Please design the backing card for a toy blister pack. It carries two wooden capsules, which must never come off: the test is a 90 N pull on either one.

Each capsule is 12.6 mm thick and 27.9 mm long with round ends. In the middle of one flank it has a 6 mm hole, 6 mm deep, for a wooden peg 7.5 mm long. The capsules lie end to end along the card.

The finished pack must not fit inside the small-parts cylinder, which is 31.7 mm across and 57.1 mm at its deepest. It lies in a row on a toy shelf, where it has 30 mm of width. It will be dropped and stepped on. Each set has two packs, so 20,000 cards a year.

Holding a round capsule on a flat card leaves a line of glue, so each one gets a trough. A half-inch ball cutter sinks it 2 mm into 4 mm birch plywood, following the capsule's shape. Seen from above, that gives about 180 mm² of seat around the peg: 90/180 = 0.5 MPa, before the peg helps.

A 6 mm hole runs through the middle of each trough. The peg passes through the remaining 2 mm and 5.5 mm into the capsule, flush with the card's back.

The capsules are 31 mm apart, centre to centre, so their ends clear each other by 3 mm. The card is 70 mm long, too long for the 57.1 mm cylinder, and 21 mm wide. Its corners have 3 mm radii.

Holes and troughs are cut before the card is routed free, while the sheet still holds it. The card is painted grey, with troughs and holes masked for glue.

CAD program (CadQuery, mm):

```python
"""Capsule card."""

import math

import cadquery as cq

BOTH = (-1, 1)
THIN_PLY = 4
CORNER = 3
SPIGOT_D = 6
CARD_W = 21
CAPSULE_D, CAPSULE_L, CAPSULE_PITCH, CAPSULE_CARD_L = 12.7, 28, 31, 70  # half an inch thick
PILL_SEAT = 2


def capsule(d, straight=CAPSULE_L - CAPSULE_D):
    r, h = d / 2, straight / 2
    k = r * math.sqrt(0.5)
    return (
        cq.Workplane("XY")
        .moveTo(0, -h - r)
        .threePointArc((k, -h - k), (r, -h))
        .lineTo(r, h)
        .threePointArc((k, h + k), (0, h + r))
        .close()
        .revolve(360, (0, 0), (0, 1))
    )


card = (
    cq.Workplane("XY")
    .box(CARD_W, CAPSULE_CARD_L, THIN_PLY, centered=(True, True, False))
    .edges("|Z")
    .fillet(CORNER)
    .faces(">Z")
    .workplane()
    .pushPoints([(0, s * CAPSULE_PITCH / 2) for s in BOTH])
    .hole(SPIGOT_D)
)
for s in BOTH:
    card = card.cut(
        capsule(CAPSULE_D).translate((0, s * CAPSULE_PITCH / 2, THIN_PLY - PILL_SEAT + CAPSULE_D / 2))
    )

result = card
```
